A toy boy's hollow left arm swings 30° on a fixed post up to 4.7 mm thick, between body faces at y ±5.2, and this is its front half, meeting the rear one at y = 0. Measured in mm from the post's axis, outward along the arm and then up, a hand's flange and palm leave a space from 26.5 to 28.1 out round a 7.6 high, 6.2 deep neck centred 3 below the axis, and the rear half joins at (16.6, −3.4). A torsion spring of 8.8 outside diameter lies round the post within y ±1.9; one end of its 0.8 wire must be held at (8.9, −1.3) up to y 4.8, while the other leaves inward and moves up to 45° against the arm. Two lamp leads leave in a 3.3 mm soft sleeve, inward and down from (−2.2, −6.7). A child may pull the hand with 70 N; 200,000 a year.

The spring and the post compete for room at the shoulder, so the root is laid out first. A boss of 6.7 mm with a 4.8 mm bore turns on the post and fits inside the coil. Round it, a pocket of 4.7 mm radius and 2.2 mm depth takes this half's share of the coil, and a wide slit lets the driven end of the wire swing. A second boss has a 0.92 mm hole for the fixed end.

The root is flat at y = 5, which leaves 0.2 mm to the body. Half of a 70 N pull on the 5 mm long bore is 35 / (4.8 × 5) = 1.5 MPa.

ABS, injection moulded with a 1.4 mm wall, draws along y. The end wall closes round the hand's neck and holds its flange. A screw boss enters the rear half by 1 mm to line the two up, and a 3 mm hole squeezes the sleeve so that the leads cannot slide.

The part in CadQuery (millimetres):

```python
"""Left arm front."""

import math
import cadquery as cq

ARM = [(-7, 2.5, 2.5, 2.5, 2, -3), (-6.7, 6, 6, 6, 2, -3), (-2, 9, 8.5, 8.5, 2, -2.8), (5, 9.2, 8.7, 8.7, 2, -2.8),
       (15, 8.3, 8, 8, 2, -4.3), (23, 7.6, 7.5, 7.5, 2, -3.7), (28, 7.2, 7.2, 7.2, 2, -3)]
DRAFT = 1.5
BOSS_DRAFT = 0.7
WALL = 1.4
SMALL_PILOT = 1.55
SMALL_BOSS = 4
SPIGOT = 1
RUN = 0.12
PLAY = 0.25
SHOULDER_D = 4.5
SHOULDER_HALF = 5
ARM_RAISED, WRIST, WRIST_V = 20, ARM[-1][0], ARM[-1][5]
ARM_SCREW = (16.6, -3.4)
WRIST_NECK = (7.6, 6.2)
SLEEVE_AT = (-2.2, -6.7)
SLEEVE_ANGLE = 215
SLEEVE_HOLE = 3
THROW = 3
ARM_SWING = 15
LEVER = THROW / math.sin(math.radians(ARM_SWING))
LEVER_WIRE = 0.8
COIL_R = 4
COIL_ANGLE = 1130
ANCHOR_LEG = 8
HOOK_TIPS = (4.8, 5.8)
COIL_ROOM, LEVER_SLIT = (4.7, 2.2), (75, 210)  # radius and depth in each half; from and to, in degrees
ALONG_ARM = cq.Plane((0, 0, 0), (0, 0, 1), (1, 0, 0))


def tan(degrees):
    return math.tan(math.radians(degrees))


def polar(r, degrees):
    return r * math.cos(math.radians(degrees)), r * math.sin(math.radians(degrees))


def blend(rows, t):
    """The row at t, 0 to 1, on the fair curve that the given rows guide."""
    degree = 3
    spans = len(rows) - degree
    knots = [0] * degree + list(range(spans + 1)) + [spans] * degree
    k = min(max(int(t * spans), 0), spans - 1)
    near = rows[k:k + degree + 1]
    for r in range(1, degree + 1):
        shares = [(t * spans - knots[k + r + j]) / (knots[k + degree + 1 + j] - knots[k + r + j]) for j in range(len(near) - 1)]
        near = [[p + (q - p) * share for p, q in zip(a, b)] for a, b, share in zip(near, near[1:], shares)]
    return near[0]


def inset_row(rows, t, inset):
    """That row, moved into the body square to its skin."""
    row, ahead = blend(rows, t), blend(rows, t + 1e-4)
    slopes = [math.atan2(ahead[i] - row[i], ahead[0] - row[0]) for i in (1, 2, 3)]
    return [row[0] + inset * sum(map(math.sin, slopes)) / 3, *(r - inset * math.cos(s) for r, s in zip(row[1:4], slopes)), *row[4:]]


def level(rows, height, inset=0):
    """The t at which the skin reaches a height."""
    low, high = -0.01, 1.2
    for _ in range(40):
        middle = (low + high) / 2
        low, high = (middle, high) if inset_row(rows, middle, inset)[0] < height else (low, middle)
    return low


def section(row, slant, past):
    """The outline of the half on one side of the seam, drafted along y."""
    z, half, back, front, fullness, shift = row

    def point(angle):
        c, s = math.cos(angle), math.sin(angle)
        r = (abs(c) ** fullness + abs(s) ** fullness) ** (-1 / fullness)
        y = (front if s > 0 else back) * r * s
        return cq.Vector(shift + r * c * (half + tan(DRAFT) * y), y, z + slant * y)

    reach = past / back
    step = (math.pi + 2 * reach) / 16
    points = [point(reach - k * step) for k in range(17)]
    ways = [cq.Vector(-tan(DRAFT), -way, -way * slant) * (step * back) for way in (1, -1)]
    return cq.Wire.assembleEdges([
        cq.Edge.makeSpline(points, tangents=ways, parameters=list(range(17)), scale=False),
        cq.Edge.makeLine(points[-1], points[0]),
    ])


def skin(rows, inset=0, high=None, past=0):
    """The half solid that the rows guide, less a wall of inset, up to high. It reaches past its seam by past."""
    end = 1 if high is None else level(rows, high, inset)
    count = 2 * len(rows) + 1
    marks = [end * i / (count - 1) for i in range(count)]
    loft = cq.Solid.makeLoft([section(inset_row(rows, t, inset), tan(1) * (2 * t - 1), past) for t in marks])
    return loft.moved(cq.Location(ALONG_ARM))


def cone(start, end, d, draft=BOSS_DRAFT):
    """A boss or core pin, d across at start, that grows toward end."""
    start = cq.Vector(*start)
    way = cq.Vector(*end) - start
    if not draft:
        return cq.Solid.makeCylinder(d / 2, way.Length, start, way)
    return cq.Solid.makeCone(d / 2, d / 2 + way.Length * tan(draft), way.Length, start, way)


def post(at, start, end, d, draft=BOSS_DRAFT):
    """The same along y, at (x, z)."""
    return cone((at[0], start, at[1]), (at[0], end, at[1]), d, draft)


def shoulder_flat(wall):
    """The root of the arm is flat where it lies between the bosses of the torso."""
    x, y = 4.3 + wall, SHOULDER_HALF - wall
    return (
        cq.Workplane("XY")
        .polyline([(-15, y), (x, y), (x + 0.5, y + 8), (-15, y + 8)])
        .close()
        .extrude(20, both=True)
    )


def along_sleeve(s, y=0):
    """A point of the right arm, s from the sleeve's inner end."""
    dx, dz = polar(s, SLEEVE_ANGLE)
    return SLEEVE_AT[0] + dx, y, SLEEVE_AT[1] + dz


COIL_END = 180 + ARM_SWING - ARM_RAISED - math.degrees(math.acos(COIL_R / LEVER))
ANCHOR_TURN = math.radians(COIL_END - COIL_ANGLE)
ANCHOR = (COIL_R * math.cos(ANCHOR_TURN) + ANCHOR_LEG * math.sin(ANCHOR_TURN),
          COIL_R * math.sin(ANCHOR_TURN) - ANCHOR_LEG * math.cos(ANCHOR_TURN))

# The wrist opening
wrist_way = (
    cq.Workplane("YZ", origin=(WRIST - 3, 0, WRIST_V))
    .rect(WRIST_NECK[1] + 0.2, WRIST_NECK[0] + 0.2)
    .extrude(28)
    .edges("|X")
    .fillet(WRIST_NECK[1] / 2 - 0.6 + 0.1)
)

# The gap in the front half through which the spring's leg swings
lever_slit = (
    cq.Workplane("XZ", origin=(0, -1, 0))
    .polyline([(0, 0)] + [polar(LEVER, angle) for angle in (LEVER_SLIT[0], sum(LEVER_SLIT) / 2, LEVER_SLIT[1])])
    .close()
    .extrude(-1 - COIL_ROOM[1])
)

bosses = (
    cq.Workplane(obj=post((0, 0), 0, SHOULDER_HALF - 0.5, SHOULDER_D + 2.2))
    .union(post(ANCHOR, 0.4, 10, LEVER_WIRE + 2.3))  # holds the spring's hook
    .union(post(ARM_SCREW, -SPIGOT, 10, SMALL_BOSS))
    .intersect(skin(ARM, WALL / 2, past=2))
)

hollow = cq.Workplane(obj=skin(ARM, WALL, high=WRIST - WALL, past=1.5)).cut(shoulder_flat(WALL))

# Half of the right arm, along x from the shoulder pivot
arm = (
    cq.Workplane(obj=skin(ARM))
    .cut(shoulder_flat(0))
    .cut(post((0, 0), -1, COIL_ROOM[1], 2 * COIL_ROOM[0], 0))
    .cut(lever_slit)
    .cut(hollow)
    .union(bosses)
    .cut(post(ARM_SCREW, 6, -2, SMALL_PILOT, 0))
    .cut(post(ANCHOR, HOOK_TIPS[0] + 0.2, -1, LEVER_WIRE + RUN))
    .cut(post((0, 0), -8, 8, SHOULDER_D + 0.05 + PLAY, 0))
    .cut(wrist_way)
    .cut(cone(along_sleeve(0), along_sleeve(25), SLEEVE_HOLE, 0))
)

result = arm.mirror("YZ")
```
